Three suction cups on a robot's gripper need a common carrier along which a user can shift them when the work changes; 600 are made a year. Positions count along it from the tool's centreline. An arm 40 mm wide holds it from above with two M5 screws at ±12. The cups hang on angle brackets 36 mm wide, at −65, 0 and 65, each drawn against the front face by two M5 screws 24 mm apart. A block that takes the hose's pull sits against the end on the positive side, with a tongue 16 mm long on the top face and one M5 screw. Each cup can pull with 66 N. The carrier rides on a wrist, so it should be light.

Cups that shift call for slots instead of holes. A standard 20 x 20 mm profile in 6063-T6 has one in each face, so a saw cut finishes the piece but for deburring and anodising. The slots are 6 mm wide at the mouth and 11 mm inside, and take M5 sliding nuts on the top and front faces alike.

The length follows from what it carries. The outer brackets end at ±83, so on one side the bar stops at −85. On the other it runs to 96. There the hose block's tongue covers the last 16 mm of the top face, and its screw sits at 88.

An outer cup bends the bar by 66 N x 53 mm = 3.5 N m at the nearest arm screw. The slots and a 4.2 mm bore keep it light.

CAD program (build123d, mm):

```python
"""Cup bar."""

from build123d import *

FLANGE_OFFSET = 113.2  # from z = 0 down to the face of the robot's tool flange
TOOL_PLATE_T = 18
BAR_X, BAR, BAR_ENDS, BAR_BORE = -54, 20, (-85, 96), 4.2  # 20 x 20 profile, slot 6
BAR_SLOT = ((3, 0), (3, 1.8), (5.5, 1.8), (5.5, 3.4), (2.9, 6))  # half of it: across, deep
ARM_T = 23
ARM_Z = -FLANGE_OFFSET - TOOL_PLATE_T
BAR_Z = ARM_Z - ARM_T
BAR_MIDDLE = BAR_Z - BAR / 2


def bar_outline():
    """The profile's section, about its middle."""
    half = [(across, BAR / 2 - deep) for across, deep in ((BAR / 2 - 1, 0), *BAR_SLOT)]
    side = half + [(-x, y) for x, y in half[::-1]]
    return [(x * c - y * s, x * s + y * c) for c, s in ((1, 0), (0, 1), (-1, 0), (0, -1)) for x, y in side]


with BuildPart() as bar:
    with BuildSketch(Plane((BAR_X, BAR_ENDS[0], BAR_MIDDLE), x_dir=(0, 0, 1), z_dir=(0, 1, 0))):
        Polygon(*bar_outline(), align=None)
        Circle(BAR_BORE / 2, mode=Mode.SUBTRACT)
    extrude(amount=BAR_ENDS[1] - BAR_ENDS[0])

result = bar.part
```
